Background: in a worn gait trainer, this member joins the box on the back to the left hip drive and hides its wires. Datum: the hip axis at the wearer's mid-plane; distances go left, forward and up.

- Box end: held in a clamp for a 25 high, 14 deep section with R6 corners, running sideways 138 behind and 103 up. The clamp's middle is 80 left, and the piece slides 40 through it. It starts 22 left, with a 3 mm cross pin at 26.
- Drive end: slips 36 over a spigot of 21.7 x 10.7 with 4 mm chamfers along its edges, in a plane 182 left, sloping forward and 50 degrees down. It ends 12.6 behind and 50.8 up.
- On the spigot: 4 mm pins 5 and 21 from the end, M4 screws at 13 and 30 through the inner wall, all 4.5 off the centre line, away from the hip axis.
- Loads: 67 N square to the thigh, 270 from the hip axis, at any thigh angle; 100 N outward at the hip.
- A plug of 21 x 10.2 x 5.2 must pass through.
- 120 a year.

Clamp and spigot leave a wall of 1.5 mm, with 0.3 of play on the spigot. What remains is how to get from one to the other: a 90 degree bend forward and a 50 degree bend down.

The downward bend goes the hard way, on the 25 mm depth. At R65 its outer fibre stretches 12.5 / 65 = 19%, which soft 6061 takes. From its corner to the tube's end is 68.2 mm, and R65 leaves 37.8 straight for the 36 mm spigot; R70 would leave 35.5. The forward bend, R35 on the 14 mm depth, stretches 20% and leaves 16 mm of straight between the two for the bender's jaw.

The tube is bent soft, then hardened to T6. Holes are drilled last, so that bending can't pull them oval.

The moment is greatest with the thigh about 53 degrees forward: 67 N x 442 mm = 30 N m. With the wall thinned to 1.25 mm (about 436 mm³) that is at most 68 MPa in bending, against a yield of 240.

The part in build123d (millimetres):

```python
"""Hip tube left. X right, Y forward, Z up from the wearer's mid-plane; the hip axis is at Z = 347, and this tube lies at negative X."""

from functools import cache
from math import acos, cos, radians, sin, tan
from build123d import *

HIP_Z = 347
FLANGE_X = 176
BOX_Y, TUBE_Z = -120, HIP_Z + 103                    # seam of the box, height of the tubes
CLEAR = {2: 2.2, 2.2: 2.4, 3: 3.4, 4: 4.5, 5: 5.5}           # clearance holes
STOP_PIN_D = 3
STOP_PIN_X = 26
TUBE_H, TUBE_W, TUBE_WALL, TUBE_R = 25, 14, 1.5, 6
TUBE_DEPTH, TUBE_START = 18, 22                      # behind the seam; inner end
TUBE_BEND_1, TUBE_BEND_2, TUBE_DIP = 35, 65, 50      # a knee wide enough to bend on edge, and a first bend that leaves the bender's clamp a straight between them
TUBE_OFFSET, TUBE_END = 23, 47                       # the last straight passes above the hip axis and ends short of it
SPIGOT_SCREWS, SPIGOT_SCREW_SIDE = (13, 30), 4.5     # they draw the tube's inner wall tight on the spigot
TUBE_PIN_D, TUBE_PINS = 4, (5, 21)                   # spring pins through both walls and the spigot carry the hip's torque
FACE_Z = 0.6


def polar(r, angle):
    return (r * cos(radians(angle)), r * sin(radians(angle)))


def boss(d, z0, z1, spots=((0, 0),), plane=Plane.XY, mode=Mode.ADD):
    """Round bosses from z0 to z1 on the piece in hand."""
    with Locations(*[plane * Pos(x, y, (z0 + z1) / 2) for x, y in spots]):
        Cylinder(d / 2, abs(z1 - z0), mode=mode)


def bore(d, z0, z1, spots=((0, 0),), plane=Plane.XY):
    boss(d, z0, z1, spots, plane, Mode.SUBTRACT)


def rounded(*corners):
    """A flat face through corners (x, y) or (x, y, radius)."""
    points, edges, ends = [Vector(*c[:2]) for c in corners], [], []
    for k, (p, c) in enumerate(zip(points, corners)):
        a, b = (points[k - 1] - p).normalized(), (points[(k + 1) % len(points)] - p).normalized()
        r, half = (c[2] if len(c) > 2 else 0), acos(max(-1, min(1, a.dot(b)))) / 2
        ends.append((p + a * (r / tan(half)), p + (a + b).normalized() * (r / sin(half) - r), p + b * (r / tan(half))) if r else (p, None, p))
    for k, (a, m, b) in enumerate(ends):
        if (a - ends[k - 1][2]).length > 1e-6:
            edges.append(Edge.make_line(ends[k - 1][2], a))
        if m is not None:
            edges.append(Edge.make_three_point_arc(a, m, b))
    face = Face(Wire(edges))
    return face if face.normal_at().Z > 0 else -face


def oblong(w, h, r, x=0, y=0):
    return rounded(*[(x + a * w / 2, y + b * h / 2, r) for a, b in ((-1, -1), (1, -1), (1, 1), (-1, 1))])


def other_hand(part):
    with BuildPart() as p:
        add(part.mirror(Plane.YZ))
    return p.part


def tube_section(more=0):
    """The tube's outside, its height along X."""
    return oblong(TUBE_H + 2 * more, TUBE_W + 2 * more, TUBE_R + more)


DIP = Vector(0, *polar(1, -TUBE_DIP))                # the last straight, heading for the hip drive
TUBE_X = FLANGE_X + FACE_Z + TUBE_W / 2 - TUBE_WALL
TUBE_Y = BOX_Y - TUBE_DEPTH
TUBE_TIP = Vector(TUBE_X, 0, HIP_Z) + Vector(0, *polar(TUBE_OFFSET, 90 - TUBE_DIP)) - DIP * TUBE_END
TUBE_KNEE = TUBE_TIP - DIP * ((TUBE_Z - TUBE_TIP.Z) / sin(radians(TUBE_DIP)))


def tube_path():
    corner, reach = Vector(TUBE_X, TUBE_Y, TUBE_Z), TUBE_BEND_2 * tan(radians(TUBE_DIP / 2))
    stations = [Vector(TUBE_START, TUBE_Y, TUBE_Z), corner - Vector(TUBE_BEND_1, 0, 0), corner + Vector(0, TUBE_BEND_1, 0), TUBE_KNEE - Vector(0, reach, 0), TUBE_KNEE + DIP * reach, TUBE_TIP]
    with BuildLine() as path:
        Line(*stations[0:2])
        TangentArc(*stations[1:3], tangent=(1, 0, 0))
        Line(*stations[2:4])
        TangentArc(*stations[3:5], tangent=(0, 1, 0))
        Line(*stations[4:6])
    return path.wire()


def tube_holes(stations=SPIGOT_SCREWS):
    """Where screws or pins pass through the tube's inner wall into the spigot."""
    return [TUBE_TIP - DIP * s + Vector(-TUBE_W / 2, *polar(SPIGOT_SCREW_SIDE, 90 - TUBE_DIP)) for s in stations]


@cache
def make_hip_tube_right():
    with BuildPart() as p:
        with BuildSketch(Plane(origin=(TUBE_START, TUBE_Y, TUBE_Z), x_dir=(0, 0, 1), z_dir=(1, 0, 0))):
            add(tube_section())
            add(tube_section(-TUBE_WALL), mode=Mode.SUBTRACT)
        sweep(path=tube_path())
        bore(CLEAR[4], FLANGE_X - 5, TUBE_X, [(h.Y, h.Z) for h in tube_holes()], Plane.YZ)
        bore(TUBE_PIN_D, TUBE_X - TUBE_W, TUBE_X + TUBE_W, [(h.Y, h.Z) for h in tube_holes(TUBE_PINS)], Plane.YZ)
        bore(STOP_PIN_D, -TUBE_Y - TUBE_W, -TUBE_Y + TUBE_W, [(STOP_PIN_X, TUBE_Z)], Plane.XZ)
    return p.part


@cache
def make_hip_tube_left():
    return other_hand(make_hip_tube_right())


result = make_hip_tube_left()
```
